Six thousand times a year, a motor drive needs an insulating support for three power connections, at up to 800 V and 150 A. Each joins a copper bar, 20 by 3 mm, to a cable lug with a 28 mm palm on an M10 stud that stands 25 mm proud of its seat; the studs are 31.5 mm apart and their seats lie 17 mm above an earthed steel plate. The installer tightens each nut to 30 N m. From the middle stud, the plate offers screw holes at ±15.75 mm along the row and ±17 mm across it, reached from behind; the next support begins 49 mm along the row, and 55 mm is free above the plate.

Tightening torque decides how the studs are held. I mould the block round bought studs with 19 mm hexagon heads. About 10.5 mm of hexagon is buried, and 30 N m presses the plastic with some 32 MPa on average. A groove in the head stops it pulling out. Glass-filled PBT V0 bears this and resists flame.

The four tapping screws lie 23 mm from the block's centre, so the torque loads each with about 320 N sideways. Their bosses stand free, 13.5 mm high, so if the screws' clamping has slackened, this force bends each root. The plastic breaks near 120 MPa and I allow half of that. In bosses 7.5 mm across the force would cause about 90 MPa, too much by half, so I make them 9 mm across, which brings it down to about 55 MPa. Their centres lie 0.75 mm inward of the screws, so that the mould keeps 2 mm of steel between each boss and the long wall.

Barriers between the poles taper from 2.6 to 2 mm, leaving bays 28.9 mm wide for the 28 mm palm. They rise 26 mm above the seats, 1 mm past the studs' tips. The bays are open at both ends, for the bar on one side and the cable on the other.

Underneath, the block is hollow with 3 mm walls, so that it cools evenly, but 4 mm of plastic stays under each head. The stud's face stands 0.5 mm proud, so the bar clamps on steel and not on plastic.

The model, in build123d:

```python
"""Terminal block."""

import math
from build123d import *

def grid(xs, zs):
    return [(x, z) for z in zs for x in xs]


def pair(offset, middle=0):
    return (middle - offset, middle + offset)


INSERT = 9
INSERT_WAIST = (8, 2)
POLE = 31.5
BLOCK, BLOCK_HEIGHT, BARRIER, BLOCK_WALL, BLOCK_SCREW = (97, 52), 17, 26, 3, 17
BARRIER_WALL, BLOCK_ROOT = (2.6, 2), 0.8  # at its root and tip; radius of the inside corners
BLOCK_BOSS, BLOCK_PILOT, PILOT_DEPTH = 9, 2.9, 13  # for tapping screws 3.5
BLOCK_HOLES = grid(pair(POLE / 2), pair(BLOCK_SCREW))
BLOCK_BOSSES = grid(pair(POLE / 2), pair(BLOCK_SCREW - 0.75))  # inward of their holes, to keep 2 mm from the long walls
BOLT_LENGTH = 25  # stud M10, for lugs with a 10.5 hole
BOLT_HEAD, BOLT_WAIST, BOLT_PROUD = (19, 13), (16, 2), 0.5  # its hexagon and groove, across and high; out of the block
ORIGIN = (0, 0, 0)
ON_BASE, FROM_TOP = (Align.CENTER, Align.CENTER, Align.MIN), (Align.CENTER, Align.CENTER, Align.MAX)
CUT = Mode.SUBTRACT


def front(datum, d=None):
    """A sketch plane parallel to XY, at Z = d when the datum is the origin; it extrudes toward +Z."""
    return Plane((-datum[0], -datum[1], 0 if d is None else d - datum[2]), x_dir=(1, 0, 0), z_dir=(0, 0, 1))


def patch(us, vs, radius=0, mode=Mode.ADD):
    """A rectangle between two pairs of limits."""
    size = abs(us[1] - us[0]), abs(vs[1] - vs[0])
    with Locations((sum(us) / 2, sum(vs) / 2)):
        if radius:
            RectangleRounded(*size, radius, mode=mode)
        else:
            Rectangle(*size, mode=mode)


def outline(points, radii=(), mode=Mode.ADD):
    """A closed figure; radii round its corners in turn."""
    clockwise = sum(a[0] * b[1] - b[0] * a[1] for a, b in zip(points, [*points[1:], points[0]])) < 0
    with BuildSketch() as figure:
        Polygon(*(points[::-1] if clockwise else points), align=None)
        for point, radius in zip(points, radii):
            if radius:
                fillet(figure.vertices().sort_by_distance((*point, 0))[0], radius)
    add(figure.sketch, mode=mode)


def drafted(datum, centre, size, radius, span, angle, mode=Mode.ADD):
    """A block that has its size at span[0], and widens by the angle on the way to span[1]."""
    sections = []
    for d, grow in zip(span, (0, abs(span[1] - span[0]) * math.tan(math.radians(angle)))):
        with BuildSketch(front(datum, d)) as section:
            patch(pair(size[0] / 2 + grow, centre[0]), pair(size[1] / 2 + grow, centre[1]), radius and radius + grow)
        sections.append(section.sketch)
    loft(sections, ruled=True, mode=mode)


def bosses(datum, points, diameter, span, angle=0, mode=Mode.ADD):
    """Round bosses or bores that have their diameter at span[0], and widen by the angle on the way to span[1]."""
    height = abs(span[1] - span[0])
    radii = [diameter / 2, diameter / 2 + height * math.tan(math.radians(angle))]
    with Locations(front(datum, min(span))), Locations(*points):
        if angle:
            Cone(*(radii if span[1] > span[0] else radii[::-1]), height, align=ON_BASE, mode=mode)
        else:
            Cylinder(diameter / 2, height, align=ON_BASE, mode=mode)


def roots(part, z):
    """The inside corners in which walls, ribs and bosses rise from the flat faces at this Z."""
    faces = part.faces().filter_by(Plane.XY).filter_by_position(Axis.Z, *pair(0.01, z))
    return [edge for face in faces for edge in face.edges()
            if any(part.is_inside(edge @ 0.5 + (face.normal_at() + face.normal_at().cross(edge % 0.5) * way) * 0.1) for way in pair(1))]


def grown(size, margin):
    return (size[0] + 2 * margin, size[1] + 2 * margin)


def insert_body(length, flats=INSERT, waist=INSERT_WAIST):
    """The hexagon holds an insert against turning, and the groove against pulling."""
    across, wide = waist
    with BuildPart() as body:
        Cylinder(across / 2, length, align=ON_BASE)
        hexagon(flats, (0, (length - wide) / 2))
        hexagon(flats, ((length + wide) / 2, length))
    return body.part


def make_terminal_bolt():
    """A mould-in stud M10; the origin lies in the face that bears the bar."""
    head = insert_body(BOLT_HEAD[1], BOLT_HEAD[0], BOLT_WAIST)
    with BuildPart() as bolt:
        Cylinder(5, BOLT_LENGTH, align=FROM_TOP)
        chamfer(bolt.edges().sort_by(Axis.Z)[0], 0.6)
        add(head, rotation=(0, 0, 90))
    return bolt.part


def block_inserts():
    return [Location((x, 0, BLOCK_HEIGHT), (180, 0, 0)) * make_terminal_bolt() for x in (-POLE, 0, POLE)]


def hexagon(across, span, mode=Mode.ADD):
    with BuildSketch(Plane.XY.offset(span[0])) as section:
        RegularPolygon(across / 2, 6, major_radius=False)
    extrude(section.sketch, amount=span[1] - span[0], mode=mode)


pockets = True

# Three poles between barriers. It is moulded round its studs, and takes the spanner's torque and the cables' pull
poles, floor, top, inserts = grid((-POLE, 0, POLE), [0]), BLOCK_HEIGHT - BOLT_PROUD, BLOCK_HEIGHT + BARRIER, block_inserts()
under, root, tip = floor - BLOCK_WALL, *((POLE - wall) / 2 for wall in BARRIER_WALL)
with BuildPart() as block:
    drafted(ORIGIN, (0, 0), BLOCK, 1, (0, top), -0.6)
    with BuildSketch(Plane.XZ):
        for x, _ in poles:
            outline([(x - root, floor), (x + root, floor), (x + tip, top), (x - tip, top)], [1, 1])
    extrude(amount=BLOCK[1], both=True, mode=CUT)
    drafted(ORIGIN, (0, 0), grown(BLOCK, -BLOCK_WALL), BLOCK_WALL / 2, (0, under), -0.6, CUT)
    with BuildSketch(), Locations(*poles):
        RegularPolygon(BOLT_HEAD[0] / 2 + 2.5, 6, major_radius=False, rotation=90)
    extrude(amount=under, taper=-0.6)
    bosses(ORIGIN, BLOCK_BOSSES, BLOCK_BOSS, (0, under), 0.6)
    fillet(roots(block.part, under), BLOCK_ROOT)
    bosses(ORIGIN, BLOCK_HOLES, BLOCK_PILOT, (0, PILOT_DEPTH), -0.6, CUT)
    fillet(roots(block.part, PILOT_DEPTH), BLOCK_ROOT)
    if pockets:
        add(inserts, mode=CUT)

result = block.part
```
